Inside a 24 kV arrester, a bolted joint with sharp edges and trapped air must sit at one potential. This part encloses it and also evens the voltage along the top of the varistor stack.

Datum: head axis X crosses leg axis Z; rear and up positive.
- Tube, 33.7 mm outside, arrives from the front and ends at x = -5.
- Lug: blade 10 mm thick (x = ±5) and 32 mm wide, up to z = 16; round base 32 mm across, z = -30 to -21.
- Core: 47 mm across from z = -30 down; its 24 mm blocks start at z = -69.
- Behind the lug: washers 32 mm across and a hexagon 25.4 mm over corners.
- A plug enters from the rear. Its tip, at x = 17, needs a 44.5 mm bore widening 1 mm in 9.
- Earthed screen: 87 mm inside at the head, 102 mm at the leg. Keep 15 mm of insulation.
- Insulating rubber is injected round it under pressure and must not reach the contacts. 6,000 a year.

It has to conduct, seal against flowing rubber and then bond to it, so conductive EPDM is the natural material. It is injected round cores and stripped off.

The cage is 54 mm across and 60 mm long, leaving 16.5 mm to the earthed screen. It reaches 13 mm past the plug's tip, so the air there is enclosed as well. Behind the lug a 36 mm room clears the washers by 2 mm all round.

Its bores for tube, lug base and core are 1 mm small. The rubber stretches over them and keeps the injected insulation off the contact faces.

A skirt runs down the core to z = -111, covering the first block and most of the second. Without it, stray capacitance to the earthed screen would overload the top of the stack. The outer rims and the hem are rounded, because a sharp live edge would concentrate the field.

CAD program (OpenSCAD, mm):

```openscad
// Inner screen. Conductive EPDM cage. It lies tight on tube, lug and core; a mandrel fills the room behind the eye during injection.

$fn = 96;
eps = 0.01;

CONE_TIP_D = 46;
CONE_ROOT_D = 56;
CONE_L = 90;
SOCKET_GRIP = 1.5;  // the socket is this much smaller than the plug
HEAD_REAR = 91;
COLLAR_L = 16;
TUBE_D = 33.7;
LUG_D = 32;
LUG_T = 10;
LUG_BASE_H = 9;
LUG_BEVEL = 7;
LUG_ROOT_R = 2;
// inner screen
CAGE_D = 54;
CAGE_L = 60;
CAGE_ROOM_D = 36;
CAGE_NECK_D = 44;
// the skirt laps the stack, and grades it: the worst block takes 1.2 times its share
SKIRT_T = 4;
SKIRT_LAP = 42;
CAGE_GRIP = 1;  // drawn free; it stretches over tube, lug and shell, so that no insulation reaches the contacts
SPACER_H = 5;  // picked from 1 to 9 in steps of 0.25, to bring each pressed core to length
CORE_TOP_Z = -30;
UPPER_ELECTRODE_H = 34;
SHELL_D = 47;
CHAMFER = 0.8;
TAPER = (CONE_ROOT_D - CONE_TIP_D) / CONE_L;
MOUTH_X = HEAD_REAR + COLLAR_L;
SOCKET_FLOOR_X = MOUTH_X - CONE_L;
STACK_TOP_Z = CORE_TOP_Z - UPPER_ELECTRODE_H - SPACER_H;

function unit(v) = v / norm(v);
function xy(p) = [p[0], p[1]];

// Points of a fillet at corner q, between its neighbours p and s.
function fillet(p, q, s, radius, steps = 24) =
    let (
        u = unit(p - q),
        v = unit(s - q),
        half = acos(u * v) / 2,
        centre = q + unit(u + v) * radius / sin(half),
        first = q + u * radius / tan(half) - centre,
        start = atan2(first[1], first[0]),
        sweep = sign(cross(q - p, s - q)) * (180 - 2 * half)
    )
    [for (i = [0 : steps])
        let (a = start + sweep * i / steps)
        centre + radius * [cos(a), sin(a)]];

function rounded(outline) =
    let (n = len(outline))
    [for (i = [0 : n - 1])
        let (corner = outline[i])
        each len(corner) == 3
            ? fillet(xy(outline[(i + n - 1) % n]), xy(corner), xy(outline[(i + 1) % n]), corner[2])
            : [corner]];

// A solid of revolution about z from corners [r, z] or [r, z, fillet radius].
module turned(outline) {
    rotate_extrude() polygon(rounded(outline));
}

// Radius of the rear socket at x.
function socket_r(x) = (CONE_ROOT_D - SOCKET_GRIP - TAPER * (MOUTH_X - x)) / 2;

// The outside of the inner screen, with its rims rounded against the field; the hem also leads the core in.
module cage() {
    end = CAGE_L / 2;
    skirt = SHELL_D / 2 + SKIRT_T;
    bore = (SHELL_D - CAGE_GRIP) / 2;
    hem_z = STACK_TOP_Z - SKIRT_LAP;
    rotate([0, 90, 0])
        turned([[0, -end], [CAGE_D / 2, -end, 6], [CAGE_D / 2, end, 3], [0, end]]);
    turned([[0, 0], [CAGE_NECK_D / 2, 0], [skirt, CORE_TOP_Z, 10],
            [skirt, hem_z, SKIRT_T / 2], [bore, hem_z, SKIRT_T / 2],
            [bore, CORE_TOP_Z - CHAMFER], [bore - CHAMFER, CORE_TOP_Z], [0, CORE_TOP_Z]]);
}

// The top lug's round base and flat blade.
module lug_body(d) {
    difference() {
        turned([[0, CORE_TOP_Z - eps], [d / 2, CORE_TOP_Z - eps], [d / 2, d / 2 - LUG_BEVEL],
                [d / 2 - LUG_BEVEL, d / 2], [0, d / 2]]);
        for (side = [-1, 1])
            translate([side * (d + LUG_T) / 2, 0, CORE_TOP_Z + LUG_BASE_H + d])
                rotate([90, 0, 0])
                    linear_extrude(2 * d, center = true)
                        offset(r = LUG_ROOT_R)
                            square([d - 2 * LUG_ROOT_R, 2 * d - 2 * LUG_ROOT_R], center = true);
    }
}

// The room for the front connector's insulating plug.
module socket() {
    translate([SOCKET_FLOOR_X, 0, 0])
        rotate([0, 90, 0])
            cylinder(h = CONE_L, r1 = socket_r(SOCKET_FLOOR_X), r2 = socket_r(MOUTH_X));
}

difference() {
    cage();
    socket();
    lug_body(LUG_D - CAGE_GRIP);
    translate([-LUG_T / 2 + eps, 0, 0])
        rotate([0, -90, 0])
            cylinder(h = CAGE_L, d = TUBE_D - CAGE_GRIP);
    translate([LUG_T / 2 - eps, 0, 0])
        rotate([0, 90, 0])
            cylinder(h = CAGE_L, d = CAGE_ROOM_D);
}
```
